The lower hinge pin of a cabinet door stands in this piece, which is fixed in a hollow front rail. Measured up from the rail's underside, the rail's two 1.2 mm flanges have their outer faces at 0 and 42, with 14.2 mm holes in line. The flange of the door's bush, 15 across, turns on the piece's top at height 44 and brings about 80 N of door weight. The pin is a plain dowel, 8 in diameter and 50 long, which must stand 16 above that face. It goes in from below after the door is in place, and an M10 x 10 screw plug, flush with the underside, then holds it up. A forced door pushes the pin sideways with 2.1 kN, about 5 above the top face. There are two in a cabinet, 800 a year.

The pin needs a long, close guide above and a thread below, all in one line. A steel sleeve 14 in diameter and 44 long, sawn from tube and welded to both rail flanges, holds it at two levels. Its top stands 2 mm proud of the rail, so the door's bush turns on the sleeve and clears the sheet.

The bore is 8.1, which lets the 8 mm dowel slide in by hand. From below it is drilled 8.5 to a depth of 17 and tapped M10 for 12, so the tap has room to run out and the 10 mm plug sinks flush. The dowel then stands from 10 to 60, which is 16 above the top.

The close bore still guides the pin over 27 mm, from 17 to 44, against the sideways push. The wall beside the thread is 2 mm.

The part in FreeCAD (millimetres):

```python
"""Bottom sleeve."""

import FreeCAD as App
import Part
from FreeCAD import Vector

BOTTOM_RAIL = 42
PLUG_D = 10
PLUG_TAP = 12
PLUG_DRILL = (8.5, 17)
SLEEVE_D, SLEEVE_BORE, SLEEVE_PROUD = 14, 8.1, 2  # welded through the rails


def sleeve(height, below, above):
    """It passes through a rail of this height, from z = 0, and stands proud toward the doors."""
    base = Vector(0, 0, -below)
    length = below + height + above
    tube = Part.makeCylinder(SLEEVE_D / 2, length, base)
    return tube.cut(Part.makeCylinder(SLEEVE_BORE / 2, length, base))


result = (
    sleeve(BOTTOM_RAIL, 0, SLEEVE_PROUD)
    .cut(Part.makeCylinder(PLUG_DRILL[0] / 2, PLUG_DRILL[1]))
    .cut(Part.makeCylinder(PLUG_D / 2, PLUG_TAP))
    .removeSplitter()
)
Part.show(result)
```
